This hand lever closes the split collar that holds our robot arm on its bench. Origin is the collar's axis, with the slit along +x; the collar is 74 mm across. An M5 bolt crosses the slit parallel to y at x = 27.4. It ends in a round steel barrel, 9.95 mm across and 13.5 long, on which the lever turns. The lever presses on a brass seat hollowed to 8.2 mm radius, whose lowest point is at y = 19.5. Barrel and seat share a pocket 13.6 mm high that is open to the outside.

Closing must move the barrel 0.8 mm away from the seat and leave 1 kN in the bolt. The lever opens by 100°, and the bolt must have room in it all the way. One hand closes it, it stays shut by itself, and it lies close round the collar. Indoor use, 600 a year.

The lever is a cam and a handle in one piece, milled from 6061-T6 and anodised black. The cam is 15 mm across, so it turns freely in the 8.2 mm hollow, and its bore sits 0.8 mm off centre for the stroke. It closes 8° past centre, so the bolt's pull holds it shut.

At 13 mm high it has 0.3 mm of play above and below in the pocket. A slot 5.5 mm wide lets the bolt swing; its floor meets the bolt at 100° and is the open stop.

The handle is 4.5 mm thick and follows the collar round to 174°, so its tip is 70 mm from the barrel. With a friction of 0.15 at cam and barrel, closing takes 1000 × (0.8 + 1.1 + 0.75) = 2.7 N m. The hand presses the handle toward the collar's axis, so its arm about the barrel isn't the full 70 mm, but 39 mm at best, at 135° round the collar. There it takes 68 N, which one hand can give; at the very tip the arm is 30.5 mm, and it takes 87 N. The 68 N bend the handle's root with about 63 MPa. The 87 N bend the handle most a quarter turn back from the tip, with 87 × 39.25 / 40.7 = 84 MPa; 6061-T6 yields at about 275 MPa. The outline's upper and lower edges are rounded by 1.5 mm for the hand.

The part in CadQuery (millimetres):

```python
"""Clamp lever."""

import math
import cadquery as cq

COLLAR_D = 74
BOLT_X = 27.5
CAM_R = 7.5
CAM_THROW = 0.8
CAM_PAST = 8
CAM_SEAT = 17.5
BARREL_D = 10
SADDLE_T = 2
LEVER_H, LEVER_T, LEVER_EDGE, LEVER_END, LEVER_OPEN, BOLT_SLOT = 13, 4.5, 1.5, 174, 100, 5.5


def polar(radius, angle, centre=(0, 0)):
    return centre[0] + radius * math.cos(math.radians(angle)), centre[1] + radius * math.sin(math.radians(angle))


CAM_CENTRE = (BOLT_X, CAM_SEAT + SADDLE_T + CAM_R)
CAM_PIVOT = polar(CAM_THROW, 90 + CAM_PAST, CAM_CENTRE)


def clamp_lever_blank():
    """The cam, and the handle that lies round the back of the collar."""
    inner, outer = COLLAR_D / 2, COLLAR_D / 2 + LEVER_T
    radius, start = COLLAR_D / 2 + LEVER_T / 2, math.degrees(math.atan2(*CAM_CENTRE[::-1]))
    middle = (start + LEVER_END) / 2
    tip = polar(LEVER_T / 2, LEVER_END + 90, polar(radius, LEVER_END))
    return (
        cq.Workplane("XY", origin=(0, 0, -LEVER_H / 2))
        .moveTo(*polar(outer, start))
        .threePointArc(polar(outer, middle), polar(outer, LEVER_END))
        .threePointArc(tip, polar(inner, LEVER_END))
        .threePointArc(polar(inner, middle), polar(inner, start))
        .close()
        .extrude(LEVER_H)
        .moveTo(*CAM_CENTRE)
        .circle(CAM_R)
        .extrude(LEVER_H)
        .edges("|Z")
        .filter(
            lambda e: abs(math.dist((e.Center().x, e.Center().y), CAM_CENTRE) - CAM_R) < 0.01
            and e.Center().x < BOLT_X + 2
        )
        .fillet(4.5)
    )


def bolt_slot_plane():
    """On the floor of the slot in which the bolt swings, with x pointing out of it."""
    angle = LEVER_OPEN - 180 + math.degrees(math.asin(5 / BARREL_D))
    return cq.Plane(origin=(*CAM_PIVOT, 0), xDir=(*polar(1, angle), 0), normal=(0, 0, 1))


barrel_bore = cq.Workplane("XY").center(*CAM_PIVOT).circle(BARREL_D / 2).extrude(LEVER_H, both=True)
bolt_slot = cq.Workplane(bolt_slot_plane()).box(12, 19, BOLT_SLOT, centered=(False, True, True))

result = (
    clamp_lever_blank()
    .faces("|Z")
    .edges()
    .fillet(LEVER_EDGE)
    .cut(barrel_bore)
    .cut(bolt_slot)
)
```
